- Rear wall of a drone's parcel box, through which a crew loads cartons up to 190 × 160 mm.
- Datum: outer face, middle of the box's lower edge; y sideways, z up, mm.
- Box skin: 236 wide and 234 high inside; rivets 13 in from the face at z = 40, 128 and 216 on both sides, two M4 bolts through the roof at y = ±14.
- Floor sill behind the wall, up to z = 20, and bent outward under it with an inside radius of 2, the top of its foot at z = 0: 3 mm rivets at y = ±30 and ±90, z = 13; 150 N down in a 3 g landing.
- Floor hinge bushes, 12 outside, at (±108, 11).
- Door: its hinge pin stands at y = −102 with a 13 wide leaf to be welded on; its latch cam grips behind the wall out to y = 107.
- Two 6 mm cable grommets at (0, 212) and (107, 27).
- Light, washable, rainproof enough for cartons. 60 a year.

The wall is 2 mm polypropylene: light, washable, and the hinge leaf can be welded to it. A laser cuts the blank, and its three laps are bent hot over a form, so no mould is needed.

The doorway is 196 × 168 mm, which gives the largest carton 3 mm on each side and 8 mm in height for lifting it over the threshold. It leaves 20 mm of wall on each side. That is what the hinge leaf needs on one side and the latch cam on the other. The corners have a 10 mm radius against tearing; the largest carton, held in the middle of the doorway, clears them by 0.8 mm.

The laps are 22 mm deep and lie under the box's skin, where the rivets and roof bolts catch them. They also stiffen a wall that is mostly hole. The side laps start at z = 28, above the sill, which needs the full width below. The floor hangs on the four sill rivets, but the inner two sit in the soft strip under the doorway, so the outer two take nearly all: 150 N is 75 N each, about 12.5 MPa in the sheet, which yields at some 30 MPa.

CAD program (build123d, mm):

```python
"""Door frame. The rear wall: a box end with the doorway in it."""

from build123d import *

CLEAR = {3: 3.4, 4: 4.5}  # ISO 273 medium holes
RIVET_HOLE = 3.1
BOX_W = 240
BOX_H = 236
BOX_T = 2
BOX_LAP, LAP_RIVET_X, LAP_RIVET_ZS, LAP_START = 22, 13, (40, 128, 216), 28
SILL_T = 2
SILL_RIVETS = [(y, 13) for y in (-90, -30, 30, 90)]
HINGE_Y = 108
HINGE_Z = 11
HINGE_BUSH_D = 12
LEAD_HOLE = 6
REAR_LEAD = (0, 212)
END_LEAD = (107, 27)
DOORWAY = (196, 168, 10)
DOOR_Z = 114
BOOM_BOLTS = [(-LAP_RIVET_X, -14), (-LAP_RIVET_X, 14), (-46, 0)]
CUT = Mode.SUBTRACT


def block(x, y, z, mode=Mode.ADD):
    with Locations((sum(x) / 2, sum(y) / 2, sum(z) / 2)):
        Box(x[1] - x[0], y[1] - y[0], z[1] - z[0], mode=mode)


def facing(at, way):
    return Plane(origin=at, z_dir=way).location


def bent(path, t, plane):
    """Section of a sheet that lies to the left of path, with inside radii of one thickness."""
    points = [Vector(p) for p in path]
    ways = [(b - a).normalized() for a, b in zip(points, points[1:])]
    lefts = [Vector(-w.Y, w.X) for w in ways]
    far = [p + (a + b) * (t / (1 + a.dot(b))) for p, a, b in zip(points, lefts[:1] + lefts, lefts + lefts[-1:])]
    with BuildSketch(plane) as sketch:
        with BuildLine():
            Polyline(*points, *far[::-1], close=True)
        make_face()
        for k in range(1, len(points) - 1):
            inner, outer = (far[k], points[k]) if ways[k - 1].cross(ways[k]).Z > 0 else (points[k], far[k])
            fillet(sketch.vertices().sort_by_distance(inner)[0], t)
            fillet(sketch.vertices().sort_by_distance(outer)[0], 2 * t)
    return sketch.sketch


def make_box_end():
    """Its outer face is x = 0; three laps turn in under the box's skin."""
    y, top, bend = BOX_W / 2 - BOX_T, BOX_H - BOX_T, 2 * BOX_T
    with BuildPart() as part:
        extrude(bent([(-BOX_LAP, -y), (0, -y), (0, y), (-BOX_LAP, y)], BOX_T, Plane.XY.offset(LAP_START)), top - bend - LAP_START, dir=(0, 0, 1))
        extrude(bent([(0, SILL_T), (0, top), (-BOX_LAP, top)], BOX_T, Plane.XZ), y - bend, both=True)
        block((-BOX_T, 0), (0.5 - y, y - 0.5), (SILL_T, LAP_START - BOX_T))
        with Locations(*[facing((-LAP_RIVET_X, 0, z), (0, 1, 0)) for z in LAP_RIVET_ZS]):
            Hole(RIVET_HOLE / 2)
        with Locations(*BOOM_BOLTS[:2]):
            Hole(CLEAR[4] / 2)
        with BuildSketch(Plane.YZ):
            with Locations(*SILL_RIVETS):
                Circle(RIVET_HOLE / 2)
            with Locations((-HINGE_Y, HINGE_Z), (HINGE_Y, HINGE_Z)):
                Circle(HINGE_BUSH_D / 2 + 0.2)
            with Locations(END_LEAD):
                Circle(LEAD_HOLE / 2)
        extrude(amount=-BOX_T, mode=CUT)
    return part.part


with BuildPart() as part:
    add(make_box_end())
    with BuildSketch(Plane.YZ):
        with Locations((0, DOOR_Z)):
            RectangleRounded(*DOORWAY)
        with Locations(REAR_LEAD):
            Circle(LEAD_HOLE / 2)
    extrude(amount=-BOX_T, mode=CUT)

result = part.part
```
